The robot's head is an aluminium box, open below, and two radios inside it need somewhere to lie. Design the part that carries them and closes the opening. Just one is needed.

Datum: the box's rear outer face and its centre line. The opening is 63.6 mm wide and runs from 1.2 to 43.8 mm forward. The box's lower edge is 1.5 mm below the underside of the head's mount. That mount has two M2.5 threads from below, 25 mm either side of centre and 4.2 mm forward.

The radios measure 18 by 26 mm and 13 by 18 mm, weigh 4 g and 2 g, and are taped down about 29 mm forward. Both work at 2.4 GHz and must reach an operator across the room. The underside should end flush with the box.

Signal decides the material. A metal floor would close the box round the radios; nylon lets 2.4 GHz through. The load is only 6 g, so stiffness hardly matters.

It is a flat plate of PA12, 63.0 by 42.0 mm, printed from powder lying flat, since one piece justifies no tooling. A thickness of 1.5 mm brings the underside flush with the box. A gap of 0.3 mm all round takes up the tolerances of the print and the folded sheet, and the corners are rounded to 2 mm.

Two 2.9 mm holes near the rear edge match the mount's threads, with some room for a printed hole. The front has no screws, because the plate carries so little. The upper face is left plain for the tape.

CAD program (build123d, mm):

```python
"""Head floor. z runs forward and the box's rear outer face is at z = 71; y is up and the box's lower edge is at y = -24; x = 0 is the centre line."""

from build123d import *

WIDE = {2.5: 2.9, 3: 3.4}  # ISO 273, medium: for printed holes
SHEET = 1.21
HEAD_W, HEAD_H, HEAD_BACK, HEAD_FRONT = 66, 48, 71, 116
HEAD_IN_W = HEAD_W - 2 * SHEET
BOX_SCREW_AT = (25, 14)
MOUNT_T = 6
MOUNT_H = 45
MOUNT_AT = HEAD_BACK + SHEET + MOUNT_T / 2
FLOOR_PLAY = 0.3
FLOOR_CORNER_R = 2
UP = (Align.CENTER, Align.CENTER, Align.MIN)
FLOOR_T = (HEAD_H - MOUNT_H) / 2
FLOOR_SCREWS = [Plane((side * BOX_SCREW_AT[0], -MOUNT_H / 2, MOUNT_AT), z_dir=(0, -1, 0)) for side in (1, -1)]

with BuildPart() as floor:
    with BuildSketch(Plane.XZ.offset(MOUNT_H / 2)):
        with Locations((0, (HEAD_BACK + HEAD_FRONT) / 2)):
            RectangleRounded(HEAD_IN_W - 2 * FLOOR_PLAY, HEAD_FRONT - HEAD_BACK - 2 * (SHEET + FLOOR_PLAY), FLOOR_CORNER_R)
    extrude(amount=FLOOR_T)
    with Locations(*FLOOR_SCREWS):
        Cylinder(WIDE[2.5] / 2, FLOOR_T, align=UP, mode=Mode.SUBTRACT)

result = floor.part
```
